- Closes the rear of a servo motor and carries its rear bearing. Datum: the housing's rear face, rearward positive.
- Housing: bore 172 H7, 13 deep; M8 threads at (±79, ±58).
- Bearing: 72 mm outside, from -19 to 0, about 500 N radially. It must slide endwise. A wave washer behind it is 3 high when loaded.
- The winding's end, 102 to 160 across, reaches to -13.
- Shaft: 30 mm, ending in a thinner stub for the encoder.
- Encoder cover: bore 99, seated at 9; four M4 screws on a 113.5 circle, 50° above and below the horizontal.
- Encoder arm: two M3 screws 76 apart on the horizontal, seated at 15.
- An M12 x 1.5 vent, 19 across, outside the cover.
- IP65. 3,000 a year.

The load is small but there are many faces to join, which suits a die casting in A380 with its fits turned afterwards. The web is 4 mm, but only about 2 mm in a narrow ring close round the bearing hub. It is stiffened by eight ribs between the hub and the register ring, which carry the bearing's load across the thin ring. The ribs end about 7 mm inside the housing, clear of the winding.

The register is 171.92 mm across and 12 long. Its groove, 1.6 deep, squeezes a 2 mm O-ring by nearly a fifth. A second spigot, 98.94 mm across, centres and seals the cover in the same way.

The bearing's bore is 72 H6, a sliding fit, and its floor lies at 3 mm to load the washer. A 34 mm hole lets the shaft through.

Four ears carry the M8 screws outside the O-ring, so their holes need no seal. Bosses give the M4, M3 and vent threads their depth without thickening the web. The vent sits to one side, clear of the cover.

The part in build123d (millimetres):

```python
"""Rear shield."""

import functools
import math
from build123d import *

FLANGE = 192
STOCK = 0.5
DRAFT_OUT, DRAFT_DEEP, DRAFT_IN = 1.2, 2, 3
LEAD_IN = 0.5
PITCH = {3: 0.5, 4: 0.7, 5: 0.8, 6: 1, 8: 1.25, 10: 1.5, 12: 1.75}
CORE_DRILL = {3: 2.5, 4: 3.3, 5: 4.2, 6: 5, 8: 6.8, 10: 8.5, 12: 10.2}
CLEAR = {3: 3.4, 4: 4.5, 5: 5.5, 6: 6.6, 8: 9}
QUARTERS = (0, 90, 180, 270)
DIAGONALS = (45, 135, 225, 315)
GLAND_DEPTH = 1.6
GLAND_WIDTH = 2.65
FLANGE_T = 17
TIE_NEAR = 58
TIE_FAR = 79
TIE_THREAD = 8
REGISTER_D, REGISTER_L, REGISTER_BORE, REGISTER_PLAY = 172, 12, 163, 0.08
REGISTER_GLAND = 6  # from the seat to the O-ring groove
INNER_RIB = 4
BOSS_D = 12
REAR_BEARING, REAR_BEARING_AT = (30, 72, 19, 12), 411  # 6306
WAVE_H = 3
HOUSING_L = 413
HOUSING_END = FLANGE_T + HOUSING_L
REAR_D, REAR_T, EAR_R, EAR_BLEND, BLANK_EAR_R, BLANK_EAR_T = 190, 9, 7.3, 4, 5.5, 6.5
REAR_WEB, REAR_HUB_D, REAR_HUB_L, REAR_RIB_L, REAR_HOLE = 4, 82, 20, 8, 34
REAR_FLOOR = REAR_BEARING_AT + REAR_BEARING[2] + WAVE_H - HOUSING_END
VENT_AT = (-64, 25)
VENT_THREAD, VENT_L, VENT_BOSS_D = 12, 9, 17
PILOT_D, PILOT_L, PILOT_BORE, PILOT_PLAY, PILOT_GLAND = 99, 7, 90, 0.06, 2  # for the cover
COVER_LAND_D = 160
ARM_SPAN, ARM_BOSS_D, ARM_BOSS_H, ARM_DEPTH = 76, 8, 6, 9
COVER_CIRCLE = 113.5
COVER_ANGLE = 50
COVER_THREAD = 4
COVER_DEPTH = 10
ON_BASE = (Align.CENTER, Align.CENTER, Align.MIN)


def tan(degrees):
    return math.tan(math.radians(degrees))


def polar(radius, degrees):
    return radius * math.cos(math.radians(degrees)), radius * math.sin(math.radians(degrees))


def ring_of(diameter, angles):
    return [polar(diameter / 2, a) for a in angles]


def square_of(pitch):
    return [(u * pitch / 2, v * pitch / 2) for u, v in ((1, 1), (-1, 1), (-1, -1), (1, -1))]


REAR_TIES = [(u * TIE_FAR, v * TIE_NEAR) for u, v in square_of(2)]
BLANK_TIES = [(u * TIE_NEAR, v * TIE_FAR) for u, v in square_of(2)]
COVER_SCREWS = ring_of(COVER_CIRCLE, (COVER_ANGLE, 180 - COVER_ANGLE, 180 + COVER_ANGLE, -COVER_ANGLE))
ARM_HOLES = ring_of(ARM_SPAN, (0, 180))


def outline(corners, plane=Plane.XZ):
    """A closed sketch through corners (a, b), or (a, b, radius) where the corner is rounded."""
    with BuildSketch() as sketch:
        with BuildLine():
            Polyline(*[c[:2] for c in corners], close=True)
        make_face()
        for radius in sorted({c[2] for c in corners if len(c) > 2}):
            spots = [Vector(c[:2]) for c in corners if c[2:] == (radius,)]
            fillet([v for v in sketch.vertices() if any((Vector(v) - s).length < 1e-5 for s in spots)], radius)
    face = sketch.face()
    return plane * (face if face.normal_at().Z > 0 else -face)


def band(bore, outside, start, end):
    """Section of a plain ring."""
    return outline([(bore / 2, start), (outside / 2, start), (outside / 2, end), (bore / 2, end)])


def rounded_rectangle(length, width, radius, x=0):
    return outline([(x + u * length / 2, v * width / 2, radius) for u, v in square_of(2)], Plane.XY)


def drill_depth(size, depth):
    return depth + 2.5 * PITCH[size]


def drilled(d, depth):
    """A blind hole with its drill point, down from z = 0."""
    with BuildPart() as hole:
        revolve(outline([(0, 0), (d / 2, 0), (d / 2, -depth), (0, -depth - d / 2 / tan(59))]), Axis.Z)
    return hole.part


@functools.cache
def tapped(size, depth):
    """A blind tapped hole, down from z = 0."""
    with BuildPart() as hole:
        add(drilled(CORE_DRILL[size], drill_depth(size, depth)))
        Cylinder(size / 2, depth, align=(Align.CENTER, Align.CENTER, Align.MAX))
    return hole.part


def boss(d, base, top, angle=DRAFT_DEEP):
    """A drafted round boss or core pin, d across at its top."""
    with BuildPart() as cone:
        revolve(outline([(0, base), (d / 2 + abs(top - base) * tan(angle), base), (d / 2, top), (0, top)]), Axis.Z)
    return cone.part


def rib(start, end, width, base, top):
    """A drafted rib along x, width thick at its top."""
    foot = width / 2 + abs(top - base) * tan(DRAFT_DEEP)
    with BuildPart() as blade:
        extrude(outline([(-foot, base), (foot, base), (width / 2, top), (-width / 2, top)], Plane.YZ.offset(start)), amount=end - start)
    return blade.part


def spigot_cut(d, length, gland, seat, way, reach):
    """Section of what turning takes from a spigot with an O-ring groove, and from the seat round it out to reach."""
    r, root = d / 2, d / 2 - GLAND_DEPTH
    corners = [(reach, 0), (r, 0), (r, gland), (root, gland), (root, gland + GLAND_WIDTH), (r, gland + GLAND_WIDTH), (r, length - 2 * LEAD_IN), (r - LEAD_IN, length), (r - LEAD_IN, length + 1), (reach, length + 1)]
    return outline([(a, seat + way * b) for a, b in corners])


def sunk(face, start, end, angle=DRAFT_IN, floor=0):
    """A drafted pocket or pad that narrows from start to end, where its edge has the radius floor."""
    way = Plane((0, 0, start), z_dir=(0, 0, 1 if end > start else -1))
    with BuildPart() as body:
        extrude(Pos(0, 0, start) * face, amount=abs(end - start), dir=way.z_dir)
        draft([f for f in body.faces() if abs(f.normal_at().Z) < 0.5], way, angle)
        if floor:
            fillet(body.edges().group_by(Axis.Z)[-1 if end > start else 0], floor)
    return body.part


def rear_outline():
    with BuildSketch() as plate:
        Circle(REAR_D / 2)
        with Locations(REAR_TIES):
            Circle(EAR_R)
        fillet([v for v in plate.vertices() if abs(Vector(v).length - REAR_D / 2) < 0.01 and abs(v.Y) > 1], EAR_BLEND)
    return plate.face()


@functools.cache
def rear_shield_casting():
    inside, well, hub_end = REAR_T - REAR_WEB, REAR_FLOOR + REAR_WEB, -REAR_HUB_L
    seat, pilot_end = REAR_BEARING[1] / 2 - STOCK, REAR_T + PILOT_L
    with BuildPart() as shield:
        add(sunk(rear_outline(), -STOCK, REAR_T, DRAFT_OUT + 0.4))
        add(boss(COVER_LAND_D, REAR_T, REAR_T + STOCK, 45))
        for x, y in BLANK_TIES:
            with Locations((x - math.copysign(BLANK_EAR_R / 2, x), y - math.copysign(BLANK_EAR_R, y))):
                add(sunk(rounded_rectangle(3 * BLANK_EAR_R, 4 * BLANK_EAR_R, BLANK_EAR_R), -STOCK, BLANK_EAR_T, DRAFT_DEEP))
        revolve(outline([(0, -REGISTER_L), (REGISTER_D / 2 + 0.4, -REGISTER_L), (REGISTER_D / 2 + 0.8, -STOCK), (0, -STOCK)]), Axis.Z)
        revolve(band(0, REAR_HUB_D + 4, hub_end, -REGISTER_L), Axis.Z)
        revolve(outline([(REAR_HUB_D / 2, hub_end), (REGISTER_BORE / 2 + 0.4, hub_end), (REGISTER_BORE / 2 - 0.8, inside, 2), (REAR_HUB_D / 2 + 1, inside, 2)]), Axis.Z, mode=Mode.SUBTRACT)
        with Locations([Rot(0, 0, a) for a in QUARTERS + DIAGONALS]):
            add(rib(REAR_HUB_D / 2 - 2, REGISTER_BORE / 2 + 1, INNER_RIB - 1, inside + 1, -REAR_RIB_L + 1))
        with Locations(COVER_SCREWS):
            add(boss(BOSS_D - 3, inside + 1, -REAR_RIB_L))
        revolve(outline([(0, REAR_T), (PILOT_D / 2 + 0.7, REAR_T), (PILOT_D / 2 + 0.4, pilot_end), (0, pilot_end)]), Axis.Z)
        revolve(outline([(0, well), (PILOT_BORE / 2 - 0.5, well, 1.5), (PILOT_BORE / 2, pilot_end), (0, pilot_end)]), Axis.Z, mode=Mode.SUBTRACT)
        with Locations(ARM_HOLES):
            add(boss(ARM_BOSS_D, well, REAR_T + ARM_BOSS_H + STOCK, DRAFT_IN))
        with Locations(VENT_AT):
            add(boss(VENT_BOSS_D, inside + 1, REAR_T - VENT_L - 1, DRAFT_IN))
            add(boss(VENT_THREAD - 3, REAR_T - VENT_L - 1, REAR_T + 2 * STOCK, DRAFT_IN), mode=Mode.SUBTRACT)
        revolve(outline([(0, hub_end), (seat + 0.25, hub_end), (seat - 0.5, REAR_FLOOR - STOCK), (REAR_HOLE / 2 + 0.5, REAR_FLOOR - STOCK), (REAR_HOLE / 2, REAR_T + STOCK), (0, REAR_T + STOCK)]), Axis.Z, mode=Mode.SUBTRACT)
    return shield.part


seat = REAR_BEARING[1] / 2
with BuildPart() as shield:
    add(rear_shield_casting())
    revolve(spigot_cut(REGISTER_D - REGISTER_PLAY, REGISTER_L, REGISTER_GLAND, 0, -1, FLANGE), Axis.Z, mode=Mode.SUBTRACT)
    revolve(outline([(0, -REAR_HUB_L), (seat + LEAD_IN, -REAR_HUB_L), (seat, LEAD_IN - REAR_HUB_L), (seat, REAR_FLOOR), (0, REAR_FLOOR)]), Axis.Z, mode=Mode.SUBTRACT)
    revolve(spigot_cut(PILOT_D - PILOT_PLAY, PILOT_L, PILOT_GLAND, REAR_T, 1, FLANGE), Axis.Z, mode=Mode.SUBTRACT)
    with Locations([(x, y, REAR_T) for x, y in COVER_SCREWS]):
        add(tapped(COVER_THREAD, COVER_DEPTH), mode=Mode.SUBTRACT)
    with Locations([(x, y, REAR_T) for x, y in REAR_TIES]):
        Hole(CLEAR[TIE_THREAD] / 2, REAR_T + 1)
    with Locations([(x, y, REAR_T + ARM_BOSS_H) for x, y in ARM_HOLES]):
        Cylinder(ARM_BOSS_D / 2 + 1, 1, align=ON_BASE, mode=Mode.SUBTRACT)
        add(tapped(3, ARM_DEPTH), mode=Mode.SUBTRACT)
    with Locations((*VENT_AT, REAR_T)):
        Hole(VENT_THREAD / 2, VENT_L + 1)

result = shield.part
```
